A hand control for a wheelchair has to be carried above the armrest's arm by a piece that lets its height be set, 300 a year. Below, it is held in an upright 12.2 mm bore through a block 20 mm high, with an M6 set screw from the front; taking the bore's centre at the block's top as datum, the control's rear wall has a 12.2 mm opening 29 mm forward and 26 mm up, from which its axis runs forward, rising 6 degrees. Inside, two ribs cradle a 12 mm round at 18 and 53 mm from the wall and an M5 screw comes up from below at 42 mm, and someone may lean on the control's nose, 233 mm forward, with 150 N.

Both neighbours take a 12 mm round, so one bent bar joins them without a weld. Leaning on the nose gives 150 N × 233 mm = 35 N m in the upright part. On a solid 12 mm bar that is 206 MPa. S235 would have little left, so I use S355.

The bar is bent once, by 84 degrees, which gives the control its 6 degree rise. The bend's radius is 24 mm, so it ends just above the block. Below, the straight shank runs 54 mm down from the block's top, 34 mm more than the block needs. That length is the height adjustment.

The forward leg reaches 55 mm into the control, just past the second rib. An M5 thread through the bar, 13 mm from its end, takes the control's screw and stops it from turning or pulling off.

The model, in OpenSCAD:

```openscad
/* Pod stem, where it stands in the wheelchair: x runs to the rider's left, y to the rear and z up, from the floor under the rear axle.
The brief's datum, the bore's centre at the block's top, lies at (-252.03, -488, 654). */

$fn = 96;
eps = 0.01;

PLATE_10 = 9.53;
RAIL = 30;
RAIL_X = 215;
RAIL_OUT = RAIL_X + RAIL / 2;
POST = 25;
POST_X = RAIL_OUT + PLATE_10 + POST / 2;
POD_AT = [-516, 690];  // y, z
POD_PITCH = 6;
POD_STEM_D = 12;
POD_STEM_Y = -488;
POD_STEM_FOOT = 600;
POD_STEM_Z = -10;
POD_STEM_IN = 55;
POD_STEM_R = 24;
POD_STEM_SCREW = 42;

// End and corner of the stem's centre line, as y, z
POD_STEM_END = POD_AT
    + POD_STEM_IN * [-cos(POD_PITCH), sin(POD_PITCH)]
    + POD_STEM_Z * [sin(POD_PITCH), cos(POD_PITCH)];
REACH = POD_STEM_Y - POD_STEM_END[0];
CORNER_Z = POD_STEM_END[1] - REACH * tan(POD_PITCH);

BEND = 90 - POD_PITCH;
SETBACK = POD_STEM_R * tan(BEND / 2);  // from the corner to where the bend starts
BEND_Z = CORNER_Z - SETBACK;
ARM = REACH / cos(POD_PITCH) - SETBACK;

// The pod's frame: x forward and up along its pitch, z square to it
module in_pod() {
    translate([-POST_X, POD_AT[0], POD_AT[1]])
        rotate([-POD_PITCH, 0, 0])
            rotate([0, 0, -90])
                children();
}

// Rod bent from the upright foot into the pod's pitch
module bent_rod() {
    translate([-POST_X, POD_STEM_Y, POD_STEM_FOOT])
        cylinder(d = POD_STEM_D, h = BEND_Z - POD_STEM_FOOT + eps);

    translate([-POST_X, POD_STEM_Y - POD_STEM_R, BEND_Z])
        rotate([90, 0, 90])
            rotate_extrude(angle = BEND, $fn = 192)
                translate([POD_STEM_R, 0])
                    circle(d = POD_STEM_D, $fn = 96);

    in_pod()
        translate([POD_STEM_IN - ARM - eps, 0, POD_STEM_Z])
            rotate([0, 90, 0])
                cylinder(d = POD_STEM_D, h = ARM + eps);
}

difference() {
    bent_rod();
    in_pod()
        translate([POD_STEM_SCREW, 0, POD_STEM_Z])
            cylinder(r = 2.5, h = 20, center = true);
}
```
